The pump motor of a pool robot sits in an aluminium housing inside a dry, sealed core, and its lower end needs a cap that carries the shaft's lower bearing. Taking the housing's lower end on the shaft's axis as zero, with up positive, the housing's bore is 50.06 mm above a lead-in 0.7 mm high, the stator begins at +8 mm, its coils and Hall board, 46.4 mm across, hang down to +2.8 mm, the bearing (22 x 7 mm) lies from -9 to -2 mm, and three evenly spaced bosses of the core's cover, for 2.9 mm screws, end at 0 on a radius of 32 mm. The housing's rim has a notch 4 mm wide and 2 mm high, in line with one boss. Water pressure and propeller thrust push down with 85 N together, the motor's leads come out here with their plugs on, and 20,000 are needed a year.

The bearing must run true to the stator, so the cap centres itself in the housing's own bore and not on its screws. Its spigot is 0.08 mm over the bore's size at its foot and, by its draft, 0.06 mm under it near the top, so it enters freely and grips from the end of the bore's lead-in, at +0.7 mm, up to +4 mm. Three slots cut it into thin arcs, which give as they are pressed in. It ends 0.3 mm below the stator.

Glass-filled nylon is stiff, and the core is dry, so swelling is no concern. The piece is moulded, and the bearing's seat is then bored on the spigot's axis, since shrinkage alone would not hold a 21.96 mm seat true.

A 3 mm plate with three ears holds the housing up against 85 N, or 28 N a screw. A small key enters the housing's notch and stops it from turning. The same three slots run out through the plate's edge, so the leads are laid in from the side, plugs and all.

CAD program (build123d, mm):

```python
"""End bell. Its spigot, three thin arcs that give, is pressed into the housing's bore below the stator and centres the lower bearing there; its key stops the housing from turning. The housing's lower end, zero in the brief, lies at z = 129 here."""

import math
from build123d import *

WALL = 3
DRAFT = 1.0
LOW_DRAFT = 0.6
UP = (0, 0, 1)
TIGHT = 0.08
SMALL_CLEAR = 3.2
STATOR_D = 50
STATOR_Z = 137
BEARING_D = 22
LOW_BEARING = 120
BELL_Z = 129
BELL_EAR = 32
BEARING_SEAT = BEARING_D - 0.04
END_PLAY = 0.3
SOCKET_D = 55
STATOR_SEAT = STATOR_D + 0.06
HOUSING_D = SOCKET_D - 0.4  # the housing's outside diameter; SOCKET_D is that of the hole in the cover where it stands
HOUSING_KEY = (4, 2)


def tan(degrees):
    return math.tan(math.radians(degrees))


def outline(corners, inset=0, z=0):
    """A closed line through corners (x, y, radius), counter-clockwise, moved in by inset."""
    spots, ends = [Vector(c[0], c[1], z) for c in corners], []
    for k, spot in enumerate(spots):
        a, b = (spot - spots[k - 1]).normalized(), (spots[(k + 1) % len(spots)] - spot).normalized()
        turn = math.atan2(a.cross(b).Z, a.dot(b))
        inward = Vector(UP).cross(a + b).normalized()
        spot += inward * (inset / math.cos(turn / 2))
        r = max(corners[k][2] - math.copysign(1, turn) * inset, 0.5) if corners[k][2:] and corners[k][2] else 0
        run = r * abs(math.tan(turn / 2))
        ends.append((spot - a * run, spot + inward * math.copysign(r / math.cos(turn / 2) - r, turn), spot + b * run, r))
    edges = []
    for k, (a, mid, b, r) in enumerate(ends):
        edges += ([Edge.make_three_point_arc(a, mid, b)] if r else []) + [Edge.make_line(b, ends[(k + 1) % len(ends)][0])]
    return Wire(edges)


def oblong(length, width, r=0, x=0, y=0):
    return [(x + a * length / 2, y + b * width / 2, r) for a, b in ((1, -1), (1, 1), (-1, 1), (-1, -1))]


def prism(corners, start, end, draft=DRAFT, inset=0, on=Plane.XY):
    """The outline at height start, narrowing by draft on its way to end."""
    foot, way, lean = outline(corners, inset, start), Vector(0, 0, end - start), abs(end - start) * tan(draft)
    radii = [c[2] for c in corners if c[2:] and c[2]]
    if draft and (len(radii) == len(corners) or any(r < abs(inset) + abs(lean) + 0.5 for r in radii)):  # rounded all round, or a radius would run out
        return on * Solid.make_loft([foot, outline(corners, inset + lean, end)], ruled=True)
    form = Solid.extrude(Face(foot), way)
    return on * (form.draft(form.faces() - form.faces().filter_by(Plane.XY), Plane((0, 0, start), z_dir=way), draft) if draft else form)


def block(x0, x1, y0, y1, z0, z1):
    return Solid.make_box(abs(x1 - x0), abs(y1 - y0), abs(z1 - z0), Plane((min(x0, x1), min(y0, y1), min(z0, z1))))


def turned(profile):
    """A profile (r, z, corner radius), turned about z."""
    return Solid.revolve(Plane.XZ * Face(outline(profile)), 360, Axis.Z)


def housing_key(play=0):
    wide, high = HOUSING_KEY
    return block(play - wide / 2, wide / 2 - play, STATOR_D / 2 - 1, HOUSING_D / 2 + (-0.1 if play else 1), BELL_Z - 1, BELL_Z + high - 3 * play)


BELL_SPIGOT, BELL_TOP = STATOR_SEAT + TIGHT, STATOR_Z - END_PLAY

r, b, plate = BELL_SPIGOT / 2, BEARING_D / 2, BELL_Z - WALL
with BuildPart() as bell:
    add(turned([(b - 1.8, LOW_BEARING - 2), (b + 2.5, LOW_BEARING - 2), (b + 2.7, plate), (r + 2.4, plate), (r + 2.4, BELL_Z), (r, BELL_Z), (r - 0.07, BELL_TOP - 0.7), (r - 0.4, BELL_TOP), (r - 1.35, BELL_TOP), (r - 1.8, BELL_Z), (b + 0.5, BELL_Z), (BEARING_SEAT / 2, BELL_Z - 1.5), (BEARING_SEAT / 2, LOW_BEARING), (b - 1.8, LOW_BEARING)]))
    with BuildSketch(Plane.XY.offset(plate)):
        with PolarLocations(BELL_EAR - 3, 3, 90):
            SlotCenterToCenter(6, 8)
    extrude(amount=WALL)
    with Locations((0, 0, BELL_Z)):
        with PolarLocations(BELL_EAR, 3, 90):
            Hole(SMALL_CLEAR / 2)
    add(housing_key(0.1))
    add([prism(oblong(16, 6.4, 3.1, 23.5), plate, BELL_TOP, -LOW_DRAFT).rotate(Axis.Z, a) for a in (30, 150, 270)], mode=Mode.SUBTRACT)  # the motor's leads are laid in from the side, plugs and all

result = bell.part
```
